- Swinging part of one breaker pole: carries contact arm and pawl, and shows red when the contacts close.
- Datum, contacts open: axle centre and pole mid-plane; x to the rail, y to the lower terminals, z to the cover.
- Axle 2 mm, free from z = -4.75 to 1.1, where the latch begins.
- Arm and pawl (z = -1 to 1) turn on 2 mm steel pins at (9.6, -2.6) and (-6.7, 0.7).
- Stops needed: arm's tail, y = -3.8, x = 2.5 to 5.1, 13 N open and 16 N just before the contacts touch; pawl, unfolded at (-0.9, 2) and folded at (-11.6, 6.5); latch flank x = -2.15, y = -6.3 to -3, z = 2.3 to 4.3. The latch spring's leg bears at (0.2, -4.7), z = 5.9.
- A shell rib at y = 3.3, x = -7 to -4.8, below z = -2.2, stops opening.
- Closing: 18 to 22 degrees counterclockwise. Window: y = -4.4 to -1.2; frame ends at x = -14.8.
- Live braid: below y = -5.3 from x = 4.
- Keep clear, also while closing: the shell's rivet boss, radius 3.1 mm at (-8, -7.3); the main spring, 4 mm thick, which runs from (4.5, -1.8) toward +y on the mid-plane.
- 1,500,000 yearly.

- **One moulding:** the pins, four stops and the red signal must keep their places to each other, so one piece holds them all. It is injection moulded in black PA6-GF30 V0, which insulates beside the live arm.
- **Plate:** 2.4 mm thick, from z = -4.6. Everything else rises from it toward the cover, so the mould opens straight.
- **Hub:** the 2.15 mm bore is 5.6 mm long, which limits tilt on the axle. Its outside, 2.2 mm from the axle's centre, stops the unfolded pawl.
- **Pins:** 1.98 mm holes, 3.5 mm deep, grip the 2 mm pins.
- **Arm stop:** counting only the 2.9 x 1.3 mm beside the tail, 16 x 2.2 / (2.9 x 1.3² / 6) = 43 N/mm².
- **Post:** 2.8 mm thick and up to z = 6.9, it stops the latch and takes its spring's leg.
- **Flag:** a curved wall, 13.3 to 14.4 mm from the axle, 0.4 mm clear of the window's frame. Open, it ends 0.7 mm short of the window; 18 degrees of turn take it across the window's whole width in y. Its inner edge stops the folded pawl. Only the flag's outside is red: with the contacts open, the plate's edge shows through the window, 7 to 10 mm behind the frame, and in a red moulding it would pass for the signal. The red is pad printed over a white coat, as red alone looks dull on black; this adds a printing step to every piece.
- **Lower edge:** cut back to y = -5.2 for the braid.

CAD program (OpenSCAD, mm):

```openscad
// Carrier.

$fn = 96;

function polar(r, angle) = [r * cos(angle), r * sin(angle)];

DRAFT = 0.6;
PLAY = 0.1;
PIN_D = 2;
EYE_D = 2.15;
ARM_AT = [9.6, -2.6];
PAWL_AT = [-6.7, 0.7];
POST_AT = [-0.8, -5.5];
POST_R = 1.4;
POST_TOP = 6.9;
CARRIER_Z = [-4.6, -2.2];
LATCH_HUB = [1.1, 5.9];
ARM_Z = 1;
CARRIER_EDGE = -7;
FLAG_R = [13.3, 14.4];
FLAG_SPAN = [150.5, 182];
FLAG_TOP = 4;
PIVOT_BOSS = 2;
BAY_X = 3;
BAY_Y = -5.2;
TAIL_BACK = -1.2;
CARRIER = [polar(14, 165), [-14, 0.5], [-9, 0.5], [-5.5, -3], [-2.6, CARRIER_EDGE, 1], [-0.3, CARRIER_EDGE, 1.5], [BAY_X, BAY_Y, 2],
           [12.2, BAY_Y, 2.5], [12.2, 0, 2], [2, 3, 2]];
STOP_X = [2, 4.9];
STOP_Y = ARM_AT[1] + TAIL_BACK;
ARM_STOP = [[-0.5, -6.6], [BAY_X, BAY_Y + PLAY], [STOP_X[1], BAY_Y + PLAY], [STOP_X[1], STOP_Y], [STOP_X[0], STOP_Y], [-0.5, -4.4]];

under = CARRIER_Z[0];
top = CARRIER_Z[1];
eps = 0.01;

function unit(v) = v / norm(v);
function xy(corner) = [corner[0], corner[1]];

// Points of the arc that rounds a corner.
function arc(before, at, after, r, steps = 24) =
    let (u = unit(before - at),
         v = unit(after - at),
         half = acos(u * v) / 2,
         centre = at + unit(u + v) * r / sin(half),
         start = at + u * r / tan(half) - centre,
         first = atan2(start[1], start[0]),
         turn = sign(cross(-u, v)) * (180 - 2 * half))
    [for (i = [0 : steps]) centre + polar(r, first + turn * i / steps)];

// Moves the sides of a counterclockwise polygon inwards by d.
function inset(points, d) =
    let (n = len(points))
    [for (i = [0 : n - 1])
        let (a = unit(points[i] - points[(i + n - 1) % n]),
             b = unit(points[(i + 1) % n] - points[i]),
             na = [-a[1], a[0]],
             nb = [-b[1], b[0]])
        points[i] + d * (na + nb) / (1 + na * nb)];

// A face from its corners; a third number rounds one.
module outline(corners) {
    n = len(corners);
    polygon([for (i = [0 : n - 1])
        each len(corners[i]) == 3
            ? arc(xy(corners[(i + n - 1) % n]), xy(corners[i]), xy(corners[(i + 1) % n]), corners[i][2])
            : [corners[i]]]);
}

module disc(at, radius, z0, z1) {
    translate([at[0], at[1], z0]) cylinder(r = radius, h = z1 - z0);
}

// A round post from z0 to z1, narrowing by the draft.
module post(at, radius, z0, z1) {
    translate([at[0], at[1], z0])
        cylinder(r1 = radius, r2 = radius - (z1 - z0) * tan(DRAFT), h = z1 - z0);
}

// Extrudes a polygon from z0 to z1, narrowing by the draft.
module prism(points, z0, z1) {
    n = len(points);
    upper = inset(points, (z1 - z0) * tan(DRAFT));
    polyhedron(
        points = concat([for (p = points) [p[0], p[1], z0]],
                        [for (p = upper) [p[0], p[1], z1]]),
        faces = concat([[for (i = [0 : n - 1]) i]],
                       [[for (i = [n - 1 : -1 : 0]) n + i]],
                       [for (i = [0 : n - 1]) [i, n + i, n + (i + 1) % n]],
                       [for (i = [0 : n - 1]) [i, n + (i + 1) % n, (i + 1) % n]]),
        convexity = 4);
}

module flag() {
    slope = (FLAG_TOP - under) * tan(DRAFT);
    intersection() {
        rotate_extrude($fn = 360)
            polygon([[FLAG_R[0], under], [FLAG_R[1], under],
                     [FLAG_R[1] - slope, FLAG_TOP], [FLAG_R[0] + slope, FLAG_TOP]]);
        prism([[0, 0], for (angle = FLAG_SPAN) polar(FLAG_R[1] + 2, angle)], under, FLAG_TOP);
    }
}

module carrier() {
    difference() {
        union() {
            translate([0, 0, under]) linear_extrude(top - under) outline(CARRIER);
            flag();  // its outside, printed red, stands behind the window while the contacts are closed; its inner edge stops the folded pawl
            post([0, 0], 2.2, top, LATCH_HUB[0] - PLAY);  // the latch rests on it, and its side stops the unfolded pawl
            for (at = [ARM_AT, PAWL_AT])
                disc(at, PIVOT_BOSS, under, -ARM_Z - PLAY);
            post(POST_AT, POST_R, top, POST_TOP);  // stops the latch and holds its spring
            prism(ARM_STOP, top, ARM_Z);  // stops the open arm
        }
        for (at = [ARM_AT, PAWL_AT])
            disc(at, PIN_D / 2 - 0.01, under - eps, 0);
        disc([0, 0], EYE_D / 2, under - eps, LATCH_HUB[0] + eps);
    }
}

carrier();
```
